This member closes the right of a solenoid's 11 mm iron stack, carries half of its mounting and stops the coil former moving sideways; 100,000 are needed a year. With x back from the pole faces, y up from the plunger's axis and z out from the stack's middle, it lies on the stack at z = 5.5, held by 2 mm rivets at (4.5, -11.25), (21, ±15.5) and (38, ±12), and meets the machine at y = -20.25 (M3 screws at x = 4.5 and 37.5) and at x = 44.2 (M3 at y = ±14), all at z = 12.3, with earth contact and 60 N along x. The coil passes through it over x = 7 to 35.5, y = ±13; the former's nose, y = ±6, has grooves at z = 5.35 to 6.85 through to the plunger's bore at y = ±5.2, open to x = 6.35 and, from x = 4.25 on, also to the right, as the former enters from the left 1.2 mm ahead of its place and is then pushed back, and copper rings cross at x = 0.5 to 1.7, y = ±(7.8 to 15.2).

One bent sheet can clamp the stack and offer both mounting faces, so I use 1.2 mm DC01 from a progressive die: pierce, notch, bend, part. The foot and the rear flange turn outward with a 0.8 mm inside radius, and a relief of 0.4 mm radius parts the two bends at their shared corner. Slots of 4 × 4.8 mm give the M3 screws some adjustment, and start 2.4 mm clear of the bends.

The window is 26.5 mm high, 0.25 mm clear of the coil above and below. The front edge steps back to x = 1.7 to let the copper rings pass. On each pole a key 1.8 mm long reaches in to y = ±5.4. It enters through the groove's 2.1 mm side opening, and once the former is pushed back, the key's front 1.05 mm holds it. The sheet's own thickness sits in the former's 1.5 mm groove, with 0.15 mm on either side, so no extra piece locates the coil.

The plate is tumbled and painted black, but its mounting faces stay bare for the earth. A sixth rivet hole, in the upper pole, stays open.

The part in CadQuery (millimetres):

```python
"""Right side plate. x and y are the brief's; z = 0 is the face on the iron stack, the brief's z = 5.5."""

import math

import cadquery as cq

HEIGHT, WIDTH = 38, 32.5
SHEET = 0.5  # the laminations: electrical steel strip, bought with insulating varnish on both faces
PLATE = 1.2
PLATE_R = 0.6
CORNER_R = 1
YOKE_SHEETS = 22
YOKE_L, YOKE_H = 41.5, 35.5
POLE_W, POLE_GAP, POLE_PROUD = 7, 12.4, 0.5
WINDOW_END, WINDOW_H = 35.5, 26.5
AXIS_Z = HEIGHT - YOKE_H / 2
STACK = YOKE_SHEETS * SHEET
YOKE_RIVET_D, RIVET_PLAY = 2, 0.1
UPPER_HOLES = [(4.5, 11.25), (21, (YOKE_H + WINDOW_H) / 4), (38, 12)]
YOKE_HOLES = UPPER_HOLES + [(x, -y) for x, y in UPPER_HOLES]
RING_T = 1.2
RING_SEAT, RING_NOTCH_Y = POLE_PROUD + RING_T, 15.8
BEND_R, FLANGE_R, RELIEF_R = 0.8, 2, 0.4
BEND_OUT = BEND_R + PLATE
REAR_FACE = 44.2
FOOT_L, FOOT_PITCH, REAR_PITCH = YOKE_L - POLE_PROUD, 33, 28
FOOT_MID = POLE_PROUD + FOOT_L / 2
MOUNT_SPAN, MOUNT_SLOT_L, MOUNT_SLOT_W = 24.6, 4.8, 4
FLANGE_LEG, SLOT_RISE = (WIDTH - STACK) / 2 - BEND_OUT, (MOUNT_SPAN - STACK) / 2
WEB_END, WEB_BOTTOM = REAR_FACE - BEND_OUT, BEND_OUT - AXIS_Z
KEY_X, KEY_L, KEY_Y, KEY_R = 3.2, 1.8, 5.4, 0.3  # a key on each pole of the right plate holds the former's nose sideways


def both_halves(upper):
    """The corners (x, y, radius) of an outline that is symmetric about the X axis."""
    return upper + [(x, -y, r) for x, y, r in reversed(upper)]


def flat_piece(corners, thickness, holes, hole_d):
    piece = (
        cq.Workplane("XY")
        .polyline([(x, y) for x, y, _ in corners])
        .close()
        .pushPoints(holes)
        .circle(hole_d / 2)
        .extrude(thickness)
    )
    for x, y, r in corners:
        if r:
            piece = piece.edges(cq.selectors.NearestToPointSelector((x, y, thickness / 2))).fillet(r)
    return piece


def plate_mouth():
    """A side plate's front edge and window, from top to bottom."""
    key = [(KEY_X, POLE_GAP / 2), (KEY_X, KEY_Y), (KEY_X + KEY_L, KEY_Y), (KEY_X + KEY_L, POLE_GAP / 2)]
    return both_halves([(POLE_PROUD, RING_NOTCH_Y, 0.5), (RING_SEAT, RING_NOTCH_Y, 0.5), (RING_SEAT, POLE_GAP / 2, PLATE_R),
                        *[(*p, KEY_R) for p in key], (POLE_W, POLE_GAP / 2, PLATE_R),
                        (POLE_W, WINDOW_H / 2, PLATE_R), (WINDOW_END, WINDOW_H / 2, PLATE_R)])


def flange(length, pitch):
    """A bend that starts on the Y axis, and the slotted leg that rises from it."""
    top = BEND_OUT + FLANGE_LEG
    c = math.sqrt(0.5)
    slots = (
        cq.Workplane("YZ")
        .center(0, SLOT_RISE)
        .rarray(pitch, 1, 2, 1)
        .slot2D(MOUNT_SLOT_L, MOUNT_SLOT_W, 90)
        .extrude(2 * BEND_OUT)
    )
    return (
        cq.Workplane("XZ")
        .moveTo(0, 0)
        .threePointArc((BEND_OUT * c, BEND_OUT - BEND_OUT * c), (BEND_OUT, BEND_OUT))
        .lineTo(BEND_OUT, top)
        .lineTo(BEND_R, top)
        .lineTo(BEND_R, BEND_OUT)
        .threePointArc((BEND_R * c, BEND_OUT - BEND_R * c), (0, PLATE))
        .close()
        .extrude(length / 2, both=True)
        .edges("|X and >Z")
        .fillet(FLANGE_R)
        .cut(slots)
    )


web = [(WEB_END, YOKE_H / 2, 0), (POLE_PROUD, YOKE_H / 2, CORNER_R), *plate_mouth(),
       (POLE_PROUD, WEB_BOTTOM, 0), (YOKE_L, WEB_BOTTOM, 0), (YOKE_L, -YOKE_H / 2, RELIEF_R), (WEB_END, -YOKE_H / 2, 0)]
rear = flange(YOKE_H, REAR_PITCH).translate((WEB_END, 0, 0))
foot = flange(FOOT_L, FOOT_PITCH).rotate((0, 0, 0), (0, 0, 1), -90).translate((FOOT_MID, WEB_BOTTOM, 0))

result = flat_piece(web, PLATE, YOKE_HOLES, YOKE_RIVET_D + RIVET_PLAY).union(rear).union(foot)
```
